A humanoid robot's steel toe swings up 60° about a cross hinge and needs a smooth cover that never jams in the shoe behind it. From the hinge, the toe is 56 mm wide, reaches 36 mm forward and has its underside 12 mm down; the floor is 16 mm down. Two M3 threads, 18 mm to each side and 26 mm ahead, start 3 mm up in wells 12.5 mm wide. The shoe's inside lies 48.5 mm to each side beside the hinge, 47.9 mm at 18 mm above it, and its top about 45 mm above the hinge. The sole is 80 mm wide; its ears beside the toe have a radius of 12 mm about the hinge, and the left one carries an angle sensor 4 mm thick on its outside. A cylinder comes down to the toe from above; its port boss reaches 14 mm from its axis, and the oil fitting on the boss 21 mm. With the toe fully up, this fitting, 8 mm across, is centred 30 mm behind the hinge and 35 mm above it. A 4 mm T-shaped rubber tread under the toe must reach the floor: a band 56 mm wide from 8 to 18.5 mm ahead, and a 22 mm tongue to 35 mm. The cover takes knocks but no weight; four are made yearly.

A cover that turns inside a shoe should be round about its own hinge, so I make it part of a drum of 43 mm radius. The gap to the shoe then stays the same through all 60°. It is 94 mm wide, 1.5 mm clear at each side beside the hinge and 0.9 mm at the tightest, where the shoe leans in. Inside, it passes the angle sensor with 0.4 mm to spare.

PA12, powder printed, gives the closed curve, floor and bosses in one piece with 2.5 mm walls and no tooling.

The floor is 2 mm thick and ends 2 mm above the ground. The tread comes through an opening 0.5 mm larger at the front and sides; it has no back edge, since the floor ends 14 mm ahead of the hinge to clear the sole's ears. Two 12 mm bosses rise 3 mm into the toe's wells and locate the cap; the screw heads sink 3 mm, flush with the floor. A 31 mm notch in the top lets the cylinder through, 1.5 mm clear of its port boss. The oil fitting is too wide for the notch, so the cap's top edge stops about 1 mm short of it with the toe fully up.

The model, in CadQuery:

```python
"""Toe cap."""

import math
import cadquery as cq

PORT_BOSS_WALL = 6  # milled from a collar on the barrel: the fitting's stud ends 2 short of the bore
CLEAR = {2: 2.4, 2.5: 2.9, 3: 3.4, 4: 4.5, 5: 5.5, 6: 6.6, 8: 9}
HEAD_D = {2: 3.8, 2.5: 4.5, 3: 5.5, 4: 7, 5: 8.5, 6: 10, 8: 13}  # ISO 4762
TOE_RAM_BORE = 16
SOLE_HALF = 40.1
TOE_HALF = 28
TOE_EAR_R = 12
TOE_SCREWS = [(18, -26), (-18, -26)]
BOSS_D, BOSS_HEIGHT, BOSS_SUNK = 12, 3, 3
TREAD_BACK, TREAD_BAND, TREAD_FRONT, TREAD_TONGUE = -8, -18.5, -35, 11  # ahead of the hinge, so that the toe's and the ankle's oil pressures give its load
PRINTED_WALL = 2.5
CAP_R, CAP_HALF, CAP_CORNER, CAP_LIP, CAP_NOTCH, CAP_FLOOR = 43, 47, 26, 64, 32, 2


def polar(r, degrees):
    return r * math.cos(math.radians(degrees)), r * math.sin(math.radians(degrees))


def toe_tread(height, grow=0):
    """A band across the toe, and a tongue between the cap's two screws."""
    tongue, half = TREAD_TONGUE + grow, TOE_HALF + grow
    front, band, back = TREAD_FRONT - grow, TREAD_BAND - grow, TREAD_BACK + grow
    right = [(tongue, front), (tongue, band), (half, band), (half, back)]
    return (
        cq.Workplane("XY")
        .polyline(right + [(-x, y) for x, y in right[::-1]])
        .close()
        .extrude(height)
        .edges("|Z and (<X or >X)")
        .fillet(2)
        .edges("|Z")
        .filter(lambda e: abs(e.Center().x) < tongue + 0.5)
        .fillet(3)
    )


def drum(wall):
    half, r = CAP_HALF - wall, CAP_R - wall
    flat, side = CAP_HALF - CAP_CORNER, CAP_R - CAP_CORNER
    return (
        cq.Workplane("XY")
        .moveTo(-half, 0)
        .lineTo(half, 0)
        .lineTo(half, side)
        .tangentArcPoint((flat, r), relative=False)
        .lineTo(-flat, r)
        .tangentArcPoint((-half, side), relative=False)
        .close()
        .revolve(360, (0, 0, 0), (1, 0, 0))
    )


def make_toe_cap():
    """From the toe's hinge; it is round about it, and slides under the shoe."""
    floor = -TOE_EAR_R - CAP_FLOOR
    notch = TOE_RAM_BORE / 2 + PORT_BOSS_WALL + 1.5

    above_floor = cq.Workplane("XY", origin=(0, 0, -TOE_EAR_R)).box(120, 120, 72, centered=(True, True, False))
    outline = (
        cq.Workplane("YZ")
        .polyline([
            (-60, floor),
            (-TOE_EAR_R - 2, floor),
            (-TOE_EAR_R - 2, -TOE_EAR_R),
            (2, -TOE_EAR_R + 6),
            (2, 0),
            polar(60, 180 - CAP_LIP),
            (-60, 60),
        ])
        .close()
        .extrude(100, both=True)
    )
    cap = drum(0).cut(drum(PRINTED_WALL).intersect(above_floor)).intersect(outline)

    hinge_room = cq.Workplane("XY", origin=(0, -TOE_EAR_R - 2, floor)).box(
        2 * (SOLE_HALF + 4.5), TOE_EAR_R + 22, -floor, centered=(True, False, False)
    )
    ram_notch = (
        cq.Workplane("XY", origin=(0, -CAP_NOTCH, 10))
        .box(2 * notch, CAP_NOTCH + 20, 50, centered=(True, False, False))
        .edges("|Z")
        .fillet(4)
    )
    cap = cap.cut(hinge_room).cut(ram_notch)
    cap = cap.cut(toe_tread(CAP_FLOOR, 0.5).translate((0, 0, floor)))  # the tread stands out through the floor

    screws = cq.Workplane("XY", origin=(0, 0, floor)).pushPoints(TOE_SCREWS)
    cap = cap.union(screws.circle(BOSS_D / 2).extrude(CAP_FLOOR + BOSS_HEIGHT, combine=False))
    cap = cap.cut(screws.circle(HEAD_D[3] / 2 + 0.4).extrude(BOSS_SUNK, combine=False))
    cap = cap.cut(
        cq.Workplane("XY", origin=(0, 0, floor))
        .pushPoints(TOE_SCREWS)
        .circle(CLEAR[3] / 2)
        .extrude(CAP_FLOOR + BOSS_HEIGHT)
    )
    return cap


result = make_toe_cap()
```
